In a camera gimbal, this housing holds the roll motor on top of a column.

Datum: the roll axis at the motor's mounting face; y forward, z up, x right.

- Motor: base 49 mm across, four M3 threads 5 mm deep on a 36 mm circle, with its winding behind them. The turning bell is also 49 mm across and ends at y = 26, where the moving frame begins.
- Encoder board: 28 mm across, from y = −5.6 to −4.2. Looms pass on the axis (13 mm) and 16 mm below it (8 mm).
- Column: 20 mm square, centred at y = 9, top at z = −30; cross bolts M3 at z = −38 and −53.
- Controller case: on the plane y = −7, M3 at (±16, −28) and (±19, 0).
- A 3 mm pin on the frame, 26.5 mm from the axis and 55° from straight down toward +x, reaches back to y = 22. It must stop the roll at 48° each way, at 18 N.
- Carries 1.6 kg, centred at most 122 mm in front of the datum.
- 12 a year.

A round can for the motor and a square socket for the column belong in one piece, so that no joint lies between them. Sintered PA12 gives both, with the notch and lead holes, without a mould.

The can is 54 mm across. Its bore is 49.4 mm at the motor's base and 50.4 mm round the bell, which leaves the bell 0.7 mm all round. The floor is 7 mm thick, to take the encoder in a 5.6 mm recess and the case's screws. The motor's screws sit in counterbores 3.5 mm deep: an M3 × 8 then enters the base by 4.5 mm and stays clear of the winding.

The socket is 20.3 mm square, which leaves room for epoxy; the two cross bolts hold the column true while it sets.

The pin runs in a notch in the can's rim. Being round, it meets the flat end along a line 3 mm long. With 1700 MPa for the stiffness of PA12, 18 N flattens that line to a strip 0.15 mm wide, with about 50 MPa at its middle. PA12 yields at about 45 MPa in plain compression, but under a line contact only from 1.67 times that, or 75 MPa, so the end holds.

The part in CadQuery (millimetres):

```python
"""Roll housing.

The origin lies on the roll axis, 122 mm in front of the motor's mounting face; x points left, y backward and z up.
"""

from math import asin, cos, degrees, radians, sin
import cadquery as cq

SIDES = (1, -1)
CLEAR = {2.5: 2.9, 3: 3.4, 4: 4.5, 5: 5.3}
PILOT = {2.5: 2.0, 3: 2.4, 4: 3.2}  # for thread-forming screws in nylon
FIT = 0.3
DOWEL_D = 3
CAN_D = 54
CAN_FLOOR = 7
CAN_SEAT = 49.4
CAN_BORE = 50.4
BELL_FACE = 26
HOLLOW_MOUTH = 13
BASE_PCD = 36
ENCODER_D = 28
ROLL_RANGE = (-45, 45)
OVERRUN = 3
STOP_R = 26.5
STOP_OUT = 4
ROLL_STOP = -55
LEAD_WAY = (16, 8)
BASE_COUNTERBORE = (6.2, 3.5)  # diameter, depth: for screws that end inside the motor's base, clear of its winding
TUBE = 20
COLUMN_Y = 113
COLUMN_TOP = -30
COLUMN_BOLTS = (-100, -88, -53, -38)
ROLL_Y = 96
CASE_Y = 129
CASE_SCREWS = [(i * x, z) for i in SIDES for x, z in ((16, -28), (19, 0))]


def circle_of(radius, count, start=0):
    return [(radius * cos(radians(start + k * 360 / count)), radius * sin(radians(start + k * 360 / count))) for k in range(count)]


BASE_SCREWS = circle_of(BASE_PCD / 2, 4, 45)
ENCODER_Z = -5.6


def motor_room(base_y):
    """The stepped room for the motor and its encoder, turned about the roll axis."""
    seat_end = base_y - 4
    lead_in = (CAN_BORE - CAN_SEAT) / 2
    encoder_r = (ENCODER_D + 0.2) / 2
    return (
        cq.Workplane("XY")
        .polyline([
            (0, base_y + CAN_FLOOR),
            (HOLLOW_MOUTH / 2, base_y + CAN_FLOOR),
            (HOLLOW_MOUTH / 2, base_y - ENCODER_Z),
            (encoder_r, base_y - ENCODER_Z),
            (encoder_r, base_y),
            (CAN_SEAT / 2, base_y),
            (CAN_SEAT / 2, seat_end + lead_in),
            (CAN_BORE / 2, seat_end),
            (CAN_BORE / 2, seat_end - BELL_FACE),
            (0, seat_end - BELL_FACE),
        ])
        .close()
        .revolve(360, (0, 0, 0), (0, 1, 0))
    )


def stop_notch(base_y, pin, travel):
    """The notch in a housing's rim; the stop pin meets its ends just outside the axis' range."""
    spare = OVERRUN + degrees(asin(DOWEL_D / 2 / STOP_R))
    start = radians(pin + travel[0] - spare)  # from straight down, towards +x
    floor = BELL_FACE - STOP_OUT - 0.5
    inside, outside = STOP_R - (DOWEL_D + 1) / 2, STOP_R + (DOWEL_D + 1) / 2
    plane = cq.Plane(
        origin=(0, base_y, 0),
        xDir=(sin(start), 0, -cos(start)),
        normal=(-cos(start), 0, -sin(start)),
    )
    return (
        cq.Workplane(plane)
        .polyline([(inside, floor), (outside, floor), (outside, BELL_FACE), (inside, BELL_FACE)])
        .close()
        .revolve(travel[1] - travel[0] + 2 * spare, (0, 0, 0), (0, 1, 0))
    )


ROLL_BASE = ROLL_Y + BELL_FACE
SLEEVE = TUBE + 5
SOCKET = TUBE + FIT

column = (
    cq.Workplane("XZ", origin=(0, CASE_Y, 0))
    .polyline([
        (SLEEVE / 2 + 2, -60), (20, -46), (20, -15),
        (-20, -15), (-20, -46), (-SLEEVE / 2 - 2, -60),
    ])
    .close()
    .extrude(CASE_Y - COLUMN_Y + SLEEVE / 2)
    .edges(cq.selectors.BoxSelector((-21, COLUMN_Y - SLEEVE, -47), (21, CASE_Y + 1, -45)))
    .fillet(6)
    .edges("|Y and <Z")
    .fillet(2)
)

socket = (
    cq.Workplane("XY")
    .box(SOCKET, SOCKET, COLUMN_TOP + 61, centered=(True, True, False))
    .translate((0, COLUMN_Y, -61))
)

housing = (
    cq.Workplane("XZ", origin=(0, CASE_Y, 0))
    .circle(CAN_D / 2)
    .extrude(CAN_FLOOR + BELL_FACE - 1)
    .union(column)
    .cut(motor_room(ROLL_BASE))
    .cut(stop_notch(ROLL_BASE, ROLL_STOP, ROLL_RANGE))
    .cut(socket)
    .pushPoints([(0, -LEAD_WAY[0])]).circle(LEAD_WAY[1] / 2).cutBlind(CAN_FLOOR)
    .pushPoints(BASE_SCREWS).circle(CLEAR[3] / 2).cutBlind(CAN_FLOOR)
    .pushPoints(BASE_SCREWS).circle(BASE_COUNTERBORE[0] / 2).cutBlind(BASE_COUNTERBORE[1])
    .pushPoints(CASE_SCREWS).circle(PILOT[3] / 2).cutBlind(CAN_FLOOR)
)

bolts = [(COLUMN_Y, z) for z in COLUMN_BOLTS[2:]]
housing = housing.cut(cq.Workplane("YZ").pushPoints(bolts).circle(CLEAR[3] / 2).extrude(20, both=True))
for s in SIDES:
    heads = cq.Workplane("YZ", origin=(s * SLEEVE / 2, 0, 0)).pushPoints(bolts).circle(9.5 / 2).extrude(s * 10)
    housing = housing.cut(heads)

result = housing
```
